- Front of a plug-in servo amplifier, by which it is also drawn out by hand. The same front closes slots that have no amplifier.
- Datum: the slot's left pitch line, at mid-height. The slot is 40.64 mm wide; front height to IEC 60297-3 is 128.5 mm.
- The cage takes M2.5 screws 7.62 mm from the datum line, 61.25 mm up and down. Their heads are 5 mm wide and need a screwdriver from the front.
- The circuit board has two brackets with captive M2.5 screws, 10.16 mm from the line and 46.3 mm up and down. They reach forward from the front's back face: the upper by 2 mm, the lower by 8 mm.
- Load: drawing the board from its one bus connector, about 75 N (estimate).
- Indoors, air up to 15 K above 22 °C.
- 20 in each machine, 800 a year.

Plate and pull are one extrusion in 6063-T6, cut across into fronts 40.24 mm wide. That saves a separate handle and its fitting 800 times a year, and about 35 m of profile is enough, saw cuts included. Each piece is milled to width, drilled, tapped and powder-coated.

The plate is 2.28 mm thick. The upper captive screw, 2 mm long, threads into it and stays behind its face. The lower one would stick out by 5.7 mm, so the pull sits at its height and takes it in a blind thread 9.3 mm deep. The hand's force then passes close to a board bracket.

The pull stands out 15 mm and has a lip down its front edge for the fingers. At 75 N on the lip's tip, its root sees 75 × 5 / (40.24 × 5² / 6) = 2 MPa. The lip ends 3 mm above the lower cage screw's head, which leaves that screw open to a screwdriver.

Two 2.9 mm holes take the cage screws.

The model, in build123d:

```python
"""Amplifier panel."""

from build123d import *

PANEL = 2.28
CLEAR = {2: 2.4, 2.5: 2.9, 3: 3.4, 4: 4.5, 5: 5.5, 6: 7, 8: 9, 10: 11, 12: 14, 16: 18}  # clearance holes by thread
CORE = {2: 1.6, 2.5: 2.05, 3: 2.5, 4: 3.3, 5: 4.2, 6: 5, 8: 6.8, 10: 8.5, 12: 10.2, 16: 14}  # tapping drills
PITCH = {2: 0.4, 2.5: 0.45, 3: 0.5, 4: 0.7, 5: 0.8, 6: 1, 8: 1.25, 10: 1.5, 12: 1.75, 16: 2}
U = 44.45
HP = 5.08
ROW = 122.5 / 2  # screw rows of a 3 U tier
HANDLE_TAP = 7
FRONT_H = {3: 128.5, 6: 261.85}
FRONT_ROW = {3: ROW, 6: ROW + 1.5 * U}
FRONT_GAP = 0.4
BOARD_H = {3: 100, 6: 233.35}
CARD_X = 2 * HP  # line of front connectors, lamps and handles
BRACKET_Z = {units: high / 2 - 3.7 for units, high in BOARD_H.items()}
HANDLE_H = 12.5
HANDLE_D = 15
HANDLE_OFF = 3
FRONT_PARTS = {  # width and height, or diameter, where each passes the panel
    "Card lamp": (3.2,), "Coaxial socket": (9.6,), "Link header": (8.8, 43), "Ribbon header": (8.8, 68),
    "Address switch": (10, 34), "Mode switch": (9, 13), "Data socket": (8, 25), "Flat socket": (6, 31),
}
LOW = (Align.CENTER, Align.CENTER, Align.MIN)
CUT = Mode.SUBTRACT
Y = Vector(0, 1, 0)
Z = Vector(0, 0, 1)


def aim(point, way):
    """The place at a point whose z axis runs along a way."""
    return Plane(origin=point, z_dir=way).location


def boss(d, length, points, way=Z, mode=Mode.ADD):
    with Locations(*[aim(point, way) for point in points]):
        Cylinder(d / 2, length, align=LOW, mode=mode)


def drill(d, depth, points, way):
    boss(d, depth, points, way, CUT)


def tap_blind(d, depth, points, way):
    """A thread, with its tapping drill three pitches deeper."""
    drill(d, depth, points, way)
    drill(CORE[d], depth + 3 * PITCH[d], points, way)


def front_screws(pitches, units):
    columns = [0.5 * HP] if pitches < 4 else [1.5 * HP] if pitches < 10 else [1.5 * HP, (pitches - 1.5) * HP]
    return [(x, end * FRONT_ROW[units]) for x in columns for end in (-1, 1)]


def front_panel(pitches, units, parts=(), holes=()):
    """Plug-in front to IEC 60297-3, from its left pitch line; holes are diameter and height."""
    with BuildPart() as panel:
        with BuildSketch(Plane.XZ):
            with Locations((pitches * HP / 2, 0)):
                Rectangle(pitches * HP - FRONT_GAP, FRONT_H[units])
            with Locations(*front_screws(pitches, units)):
                Circle(CLEAR[2.5] / 2, mode=CUT)
            for part, z in parts:
                size = [s + FRONT_GAP for s in FRONT_PARTS[part]]
                with Locations((CARD_X, z)):
                    Rectangle(*size, mode=CUT) if size[1:] else Circle(size[0] / 2, mode=CUT)
            for d, z in holes:
                with Locations((CARD_X, z)):
                    Circle(d / 2, mode=CUT)
        extrude(amount=PANEL)
    return panel.part


def grip_section():
    half, waist = HANDLE_H / 2, HANDLE_H / 2 - 3
    with BuildSketch(Plane.YZ) as section:
        with Locations((0, -HANDLE_OFF)):
            Polygon((0, half), (-HANDLE_D, half), (-HANDLE_D, -half), (3 - HANDLE_D, -half), (5 - HANDLE_D, 2 - waist), (0, 2 - waist), align=None)
        fillet(section.vertices().group_by(Axis.X)[0], 1)
    return section.sketch


def grip(length, screw_x=None):
    """Pull with a lip down its front edge, about its screw's height on the panel's face."""
    with BuildPart() as handle:
        extrude(grip_section(), length / 2, both=True)
        if screw_x is not None:
            tap_blind(2.5, HANDLE_TAP, [(screw_x, 0, 0)], -Y)
    return handle.part


with BuildPart() as panel:
    add(front_panel(8, 3, holes=[(2.5, BRACKET_Z[3])]))
    with Locations((4 * HP, -PANEL, -BRACKET_Z[3])):
        add(grip(8 * HP - FRONT_GAP))
    tap_blind(2.5, PANEL + HANDLE_TAP, [(CARD_X, 0, -BRACKET_Z[3])], -Y)

result = panel.part
```
